- Needed: 15,000 a year, for the fastest compound gear in a wing servo.
- The wheel takes the motor's torque and passes up to 0.018 N m to a pinion on the same axis.
- Motor pinion: 7 teeth, module 0.3, 25°, shift +0.5, tips Ø2.9; centre distance 4.4 mm, backlash 0.03 mm. It turns at 22,600 rpm, the wheel at about 6,900.
- Heights from the lower end of the coaxial pinion: that pinion's shoulder at 0.5 mm, housing floor at −0.1 mm, a fixed thrust face of Ø2.3 round the axis at −0.025 mm, next wheel at 0.6 mm.
- The coaxial pinion ends in a stub below its shoulder: 8 teeth, module 0.3, 25°, shift +0.55, thinned by 0.01 mm, turned to Ø2.78, chamfered 0.15 mm.
- A fixed boss stands 3.65 mm from the axis.

The speeds ask for 23 teeth. At 4.4 mm centres the teeth have to be shifted in by 0.82 module, and tips of 7.0 mm pass the fixed boss with 0.15 mm to spare. The wheel is 0.5 mm thick, so its upper face meets the pinion's shoulder and its lower face clears the floor by 0.1 mm. Round the hole it reaches about 0.07 mm in over the thrust face, with only 0.025 mm beneath it, so it must not stand below the pinion's end.

The stub's own teeth make the key: I broach a matching toothed hole, 0.01 mm tight across the tips and line to line on the flanks. The torque then goes through eight teeth and does not depend on friction. A countersink on the upper side leads the stub in.

16MnCr5 is soft enough to broach and hob, then gets a hard skin for the teeth. Grinding both faces after hardening brings the thin disc back to flat and to thickness.

The part in FreeCAD (millimetres):

```python
"""First wheel. The wheel of compound gear k"""

import math
import FreeCAD as App
import Part
from FreeCAD import Vector

LEAD_IN = 0.3


class Mesh:
    def __init__(self, pinion, wheel, pinion_d, wheel_d, shift, centres, face, backlash):
        self.pinion, self.wheel = pinion, wheel
        self.pinion_d, self.wheel_d = pinion_d, wheel_d
        self.shift, self.centres = shift, centres
        self.face, self.backlash = face, backlash


MESHES = [
    Mesh(7, 23, 2.9, 7, 0.5, 4.4, 0.5, 0.03),
    Mesh(8, 25, 3.2, 7.7, 0.55, 4.9, 0.5, 0.02),
    Mesh(8, 25, 3.32, 7.57, 0.8, 4.9, 0.8, 0.02),
    Mesh(8, 25, 3.2, 7.7, 0.55, 4.9, 1.9, 0.012),
    Mesh(10, 27, 3.9, 8.65, 0.65, 5.7, 3.4, 0.012),
]
MODULE, PRESSURE_ANGLE = 0.3, 25
ROOT_FILLET = 0.25 * MODULE
STUB_TOOTH_H, STUB_PRESS, STUB_CHAMFER = 0.4, 0.01, 0.15  # a pinion's stub is tight across its ground tips, and fits line to line on its flanks


def polar(radius, degrees):
    return Vector(radius * math.cos(math.radians(degrees)), radius * math.sin(math.radians(degrees)), 0)


def involute(angle):
    return math.tan(angle) - angle


class Teeth:
    def __init__(self, count, shift, tip_d, thinned):
        self.count, self.shift = count, shift
        self.tip_d, self.thinned = tip_d, thinned


def pinion_teeth(k):
    """The pinion of compound gear k; 0 is the motor's."""
    mesh = MESHES[k]
    return Teeth(mesh.pinion, mesh.shift, mesh.pinion_d, mesh.backlash / 2)


def wheel_teeth(k):
    """The wheel of compound gear k; 5 is the output gear. It is shifted in until it runs at the centre distance."""
    mesh, alpha = MESHES[k - 1], math.radians(PRESSURE_ANGLE)
    both = mesh.pinion + mesh.wheel
    working = math.acos(MODULE * both / 2 * math.cos(alpha) / mesh.centres)
    shifts = (involute(working) - involute(alpha)) * both / (2 * math.tan(alpha))
    return Teeth(mesh.wheel, round(shifts - mesh.shift, 2), mesh.wheel_d, mesh.backlash / 2)


def root_radius(teeth):
    return MODULE * (teeth.count / 2 + teeth.shift - 1.25)


def stub_teeth(k):
    """The shortened teeth of pinion k, which key it in wheel k."""
    teeth = pinion_teeth(k)
    return Teeth(teeth.count, teeth.shift, round(2 * (root_radius(teeth) + STUB_TOOTH_H), 2), teeth.thinned)


def tooth_flank(teeth):
    """Radius and half tooth angle at five points of an involute, from the root fillet or the base circle to the tip."""
    alpha = math.radians(PRESSURE_ANGLE)
    pitch = MODULE * teeth.count / 2
    base = pitch * math.cos(alpha)
    half = (MODULE * (math.pi / 2 + 2 * teeth.shift * math.tan(alpha)) - teeth.thinned) / (2 * pitch) + involute(alpha)
    first, last = (math.acos(min(base / r, 1)) for r in (root_radius(teeth) + ROOT_FILLET, teeth.tip_d / 2))
    return [(base / math.cos(angle), math.degrees(half - involute(angle))) for angle in (first + (last - first) * k / 4 for k in range(5))]


def gear_outline(teeth):
    """Spur teeth, with one tooth on +x."""
    flank, root, step = tooth_flank(teeth), root_radius(teeth), 360 / teeth.count
    (start, thick), (tip, land) = flank[0], flank[-1]
    foot = start if start < root + 2 * ROOT_FILLET else root + ROOT_FILLET
    outline = []
    for at in (k * step for k in range(teeth.count)):
        up = [polar(r, at - a) for r, a in flank]
        down = [polar(r, at + a) for r, a in flank[::-1]]
        if foot < start:
            outline.append(Part.LineSegment(polar(foot, at - thick), up[0]))
        outline.append(Part.Arc(*up[:3]))
        outline.append(Part.Arc(*up[2:]))
        outline.append(Part.Arc(up[-1], polar(tip, at), down[0]))
        outline.append(Part.Arc(*down[:3]))
        outline.append(Part.Arc(*down[2:]))
        if foot < start:
            outline.append(Part.LineSegment(down[-1], polar(foot, at + thick)))
        outline.append(Part.Arc(polar(foot, at + thick), polar(root, at + step / 2), polar(foot, at + step - thick)))
    return Part.Face(Part.Wire([curve.toShape() for curve in outline]))


def wheel_socket(k):
    """Corners of the toothed hole in wheel k, which takes the pinion's stub."""
    stub = stub_teeth(k)
    flank = tooth_flank(Teeth(stub.count, stub.shift, stub.tip_d - STUB_PRESS, stub.thinned))
    tooth = [(r, -a) for r, a in flank] + [(flank[-1][0], 0)] + flank[::-1]
    return [polar(r, a + 360 * n / stub.count) for n in range(stub.count) for r, a in tooth]


def socket_mouth(k):
    """Radius of the countersink that leads the stub in."""
    return round(tooth_flank(stub_teeth(k))[0][0] + STUB_CHAMFER, 2)


k = 1

teeth, face = gear_outline(wheel_teeth(k)), MESHES[k - 1].face
corners = wheel_socket(k)
socket = Part.Face(Part.makePolygon(corners + corners[:1]))
wheel = teeth.extrude(Vector(0, 0, face)).cut(socket.extrude(Vector(0, 0, face)))
wheel = wheel.cut(Part.makeCone(socket_mouth(k) - LEAD_IN, socket_mouth(k), LEAD_IN, Vector(0, 0, face - LEAD_IN)))

result = wheel
Part.show(result)
```
